Both panels of a drone's V-tail slide onto fixed shafts, and one design of inner end must serve left and right, though the lock screw always enters from underneath. With x aft from the shaft's axis and y outward from the fixed fairing's face, it meets the shaft's 10.4 mm collar up to y = 13, then the panel's 10 mm spar tube; a 3 mm dowel at x = 90 that enters 8 mm; a servo plug 16 x 8 x 10 mm at x = -43; a 3 mm hinge pin at x = 62 from y = 11; an M3 countersunk lock screw into the collar at y = 7; skins 0.9 mm thick from y = 13, which end at x = 58; and a control surface from y = 22.5. The section is symmetrical, 11 % thick, from x = -65 to 120 at the fairing, with a leading edge that runs 0.14 mm aft for each mm outward, and air loads reach 22 N, up to 40 mm behind the shaft; 200 are needed a year.

Because the section is symmetrical, I make the whole piece symmetrical about its middle plane. A countersunk hole in each face then lets the lock screw enter from below on either side, and one part covers 200 a year. Sintered PA12 takes the pockets and hollows without tooling.

The spar and shaft carry the lift. This piece stops the panel sliding off, by the lock screw, and turning on them: 22 N x 40 mm / 90 mm puts about 10 N on the dowel, which sits in a 3.2 mm hole 8 mm deep.

The bore steps from 10.7 mm over the collar to 10.2 mm for the spar's glue. Material stays solid round the shaft, the hinge pin, the plug and the dowel; the hollows between them leave walls of 2.3 mm, but 1.2 mm in the spigot and at the face toward the fairing, and 1.4 mm behind the plug. A spigot 8 mm long lies under the skins. Behind their rear edge the piece keeps its full outside shape out to y = 21, which leaves 1.5 mm to the control surface.

CAD program (CadQuery, mm):

```python
"""Tail root. Alike left and right: the lock screw goes in from whichever face lies underneath. Holds the servo plug, the dowel and the hinge pin's inner end.

Here the shaft's axis is at x = 846, z = 0, and the fixed fairing's face at y = 55; the piece begins 0.5 outside that face.
"""

import math
import cadquery as cq

BOND = 0.2  # glue line, and the play of printed seats
CLEAR = {2.2: 2.5, 3: 3.4, 4: 4.5}  # clearance holes
SINK = 6.72  # the head of ISO 10642 M3
EDGE = 0.9  # half the thickness of a trailing edge
SKIN = 0.9
INSIDE = SKIN + 0.19  # the spigot lies this far under the surface, on a bead of glue
SPIGOT = 8  # its length under the skins
PANEL_PLUG = (16, 10, 8)  # servo plug across the joint
HINGE_PIN = 3
SHROUD = 4  # skins end this far ahead of a hinge, over their whole length
TAIL_FOIL = 0.11
TAIL_ROOT, TAIL_SKIN, TAIL_CAP = 55.5, 68, 420
TAIL_PLAN = [(TAIL_ROOT, 781, 966), (TAIL_CAP, 832, 966)]
TAIL_TUBE = (10, 8, 330)  # outside, bore, outer end
PIVOT_X = 846  # the panels slide onto shafts here
TAIL_DOWEL = (936, 3, 16)  # and a dowel sets their incidence: x, diameter, length
TAIL_PLUG_X = 803
TAIL_HINGE, TAIL_PIN_SPAN = (908, 0), (66, 426)  # the ruddervators' hinge line
TAIL_SHROUD_X = TAIL_HINGE[0] - SHROUD
COLLAR_D = 10.4
TAIL_LOCK_Y, TAIL_LOCK_Z = 62, 9.4  # the lock screw's head lies this far from the shaft's axis
BUTT = BOND / 2


def spaced(a, b, count):
    return [a + (b - a) * k / (count - 1) for k in range(count)]


def foil_z(u, chord):
    """Half the height of the symmetric four-digit section at the share u of its chord."""
    half = 5 * TAIL_FOIL * (0.2969 * math.sqrt(u) - 0.126 * u - 0.3516 * u ** 2 + 0.2843 * u ** 3 - 0.1036 * u ** 4)
    return half * chord + EDGE * u


def foil_points(lead, trail, wall=0.0, until=None):
    """Points (x, z) along the upper face of a section from its nose to x = until, a wall's thickness inside it."""
    chord, points = trail - lead, []
    for t in spaced(0, math.pi / 2, 17):
        u = (1 - math.cos(t)) * ((until or trail) - lead) / chord
        slope = math.atan2(foil_z(u + 1e-7, chord) - foil_z(u, chord), 1e-7 * chord) if t else math.pi / 2
        fade = 1 - (2 * t / math.pi) ** 8  # the last point keeps its x
        points.append((lead + u * chord + wall * math.sin(slope) * fade, foil_z(u, chord) - wall * math.cos(slope)))
    return points


def foil_wire(y, points):
    """A closed section at y through the points of its upper face and their mirror images."""
    upper, lower = (
        cq.Edge.makeSpline([cq.Vector(x, y, side * z) for x, z in points], parameters=list(range(len(points))))
        for side in (1, -1)
    )
    edges = [upper, cq.Edge.makeLine(upper.endPoint(), lower.endPoint()), lower]
    if points[0][1] > 1e-6:  # cut off behind the nose
        edges.append(cq.Edge.makeLine(lower.startPoint(), upper.startPoint()))
    return cq.Wire.assembleEdges(edges)


def tail_plan(y):
    """Leading and trailing edge at y."""
    (y0, *inner), (y1, *outer) = TAIL_PLAN
    return [a + (b - a) * (y - y0) / (y1 - y0) for a, b in zip(inner, outer)]


def panel(y0, y1, wall=0.0, until=None):
    """The stretch y0 to y1 of a tail panel, or with a wall the room inside it as far back as until."""
    wires = [foil_wire(y, foil_points(*tail_plan(y), wall, until)) for y in (y0, y1)]
    return cq.Workplane(obj=cq.Solid.makeLoft(wires))


def hollow(y0, y1, wall, until):
    """The room in the printed root."""
    wires = []
    for y in (y0, y1):
        lead, trail = tail_plan(y)
        chord = trail - lead
        places = spaced(lead + 0.07 * chord, until, 9)
        wires.append(foil_wire(y, [(x, foil_z((x - lead) / chord, chord) - wall) for x in places]))
    return cq.Workplane(obj=cq.Solid.makeLoft(wires, True))


def block(x0, x1, y0, y1, z0, z1):
    return cq.Workplane("XY").box(x1 - x0, y1 - y0, z1 - z0, centered=False).translate((x0, y0, z0))


def rod(x, y0, y1, d):
    return cq.Workplane("XZ", origin=(x, y0, 0)).circle(d / 2).extrude(y0 - y1)


end = TAIL_SKIN + SPIGOT

room = hollow(TAIL_ROOT + 1.2, end + 1, 2.3, TAIL_DOWEL[0] - 4)
for x, half, y in (
    (PIVOT_X, 8, 100),
    (TAIL_HINGE[0] - 4, 8, 100),
    (TAIL_PLUG_X, PANEL_PLUG[0] / 2 + 1.5, TAIL_ROOT + PANEL_PLUG[1]),
):
    room = room.cut(block(x - half, x + half, 0, y, -20, 20))

plug_x, plug_z = PANEL_PLUG[0] / 2 + BUTT, PANEL_PLUG[2] / 2 + BUTT
plug_pocket = block(
    TAIL_PLUG_X - plug_x, TAIL_PLUG_X + plug_x,
    TAIL_ROOT - 1, TAIL_ROOT + PANEL_PLUG[1] + 0.3,
    -plug_z, plug_z,
)

# the lock screw's countersunk hole, open above its head
hole_r, head_r = CLEAR[3] / 2, SINK / 2
lock_screw = (
    cq.Workplane("XZ", origin=(PIVOT_X, TAIL_LOCK_Y, 0))
    .polyline([
        (0, TAIL_LOCK_Z - 6),
        (hole_r, TAIL_LOCK_Z - 6),
        (hole_r, TAIL_LOCK_Z - (head_r - hole_r)),
        (head_r, TAIL_LOCK_Z),
        (head_r, TAIL_LOCK_Z + 6),
        (0, TAIL_LOCK_Z + 6),
    ])
    .close()
    .revolve(360, (0, 0), (0, 1))
)

result = (
    panel(TAIL_ROOT, end)
    .cut(block(0, TAIL_SHROUD_X + BOND, TAIL_SKIN, end + 1, -20, 20))
    .union(panel(TAIL_SKIN, end, INSIDE, TAIL_SHROUD_X + 2))
    .cut(room)
    .cut(rod(PIVOT_X, TAIL_ROOT, TAIL_SKIN, COLLAR_D + 0.3))
    .cut(rod(PIVOT_X, TAIL_SKIN, end, TAIL_TUBE[0] + BOND))
    .cut(plug_pocket)
    .cut(rod(TAIL_DOWEL[0], TAIL_ROOT - 1, TAIL_ROOT + TAIL_DOWEL[2] / 2, TAIL_DOWEL[1] + BOND))
    .cut(rod(TAIL_HINGE[0], TAIL_PIN_SPAN[0], end, HINGE_PIN + 0.1))
    .cut(lock_screw)
    .cut(lock_screw.mirror("XY"))
)
```
